In front of a metronome's plate, a pendulum shaft needs its front bearing, and the pendulum needs a stop on each side. Measure from the plate's face and the shaft's axis. The shaft's 0.8 mm pivot runs from a shoulder at 6.9 mm to its tip at 9 mm, and the shaft must be able to move 0.5 mm forward. A hub of 8 mm diameter turns with it, with a 7.2 mm ring that reaches 7.3 mm. The rod, 3 mm wide, lies between 5.9 and 6.9 mm and must swing freely at least 50 degrees each way; at the stop it can press with 77 N, and the pivot with 67 N. Other pendulum pieces sweep past 13.5 mm from the axis. Two M2 × 6 screws come through 1.6 mm of sheet from behind, at ±11 mm. It is the most visible metal on the product; 50,000 are needed a year.

A visible arch with a bearing and two threads suits zinc die casting, then drilling, tapping and chrome plating. The block is 26 × 6.8 mm and stands 10.4 mm out. Its R2 corners reach 13.1 mm from the axis, which leaves 0.4 mm to the pieces that sweep past.

The legs are 4 mm wide at the feet, so an M2 thread at 11 mm keeps 1 mm of metal on both sides. The screws reach 4.4 mm in; the thread is 5.2 mm deep and the drilling 6.2 mm, and neither breaks through the front. The legs' inner edges stop the rod at 60 degrees.

The bar starts 8 mm out and clears the hub's ring by 0.2 mm when the shaft is fully forward. A 2.8 mm boss brings the bearing 0.5 mm nearer to the shoulder. The 0.9 mm hole is 2 mm deep and blind, with a countersink that holds oil. Inner faces have 2 degrees of draft, outer faces 1.

CAD program (CadQuery, mm):

```python
"""Bridge."""

import cadquery as cq

CORNER_R = 0.5
DRAFT = 1
BRIDGE_W, BRIDGE_H, BRIDGE_OUT = 26, 6.8, 10.4
BRIDGE_R, BRIDGE_EDGE_R = 2, 1
BAR_X, LEG_Y, LEG_DRAFT = 8, 9, 2  # inner faces
BOLT_Y = 11
BOLT_D = 2
BOLT_PITCH = 0.4
BOLT_TAP_L, BOLT_DRILL_L = 5.2, 6.2
BOSS_D, BOSS_X = 2.8, 7.5
BEARING_D, BEARING_L, OIL_SINK_D = 0.9, 2, 1.3


def bridge_block():
    outline = cq.Sketch().rect(BRIDGE_W, BRIDGE_H).vertices().fillet(BRIDGE_R)
    return (
        cq.Workplane("XY")
        .placeSketch(outline)
        .extrude(BRIDGE_OUT, taper=DRAFT)
        .faces(">Z")
        .edges()
        .fillet(BRIDGE_EDGE_R)
    )


drilled = True

gap = (
    cq.Sketch()
    .push([(0, BAR_X / 2)])
    .trapezoid(2 * LEG_Y, BAR_X, 90 - LEG_DRAFT)
    .reset()
    .vertices(">Y")
    .fillet(CORNER_R)
)
boss = (
    cq.Workplane("XY", origin=(0, 0, BAR_X))
    .circle(BOSS_D / 2)
    .extrude(BOSS_X - BAR_X, taper=LEG_DRAFT)
)
bridge = (
    bridge_block()
    .cut(cq.Workplane("XZ").placeSketch(gap).extrude(BRIDGE_H, both=True))
    .union(boss)
)
if drilled:
    bridge = (
        bridge.copyWorkplane(cq.Workplane("YX"))
        .pushPoints([(0, -BOLT_Y), (0, BOLT_Y)])
        .cboreHole(BOLT_D - BOLT_PITCH, BOLT_D, BOLT_TAP_L, BOLT_DRILL_L)
    )
    # front bearing
    bridge = (
        bridge.copyWorkplane(cq.Workplane("YX", origin=(0, 0, BOSS_X)))
        .pushPoints([(0, 0)])
        .cskHole(BEARING_D, OIL_SINK_D, 90, BEARING_L)
    )

result = bridge
```
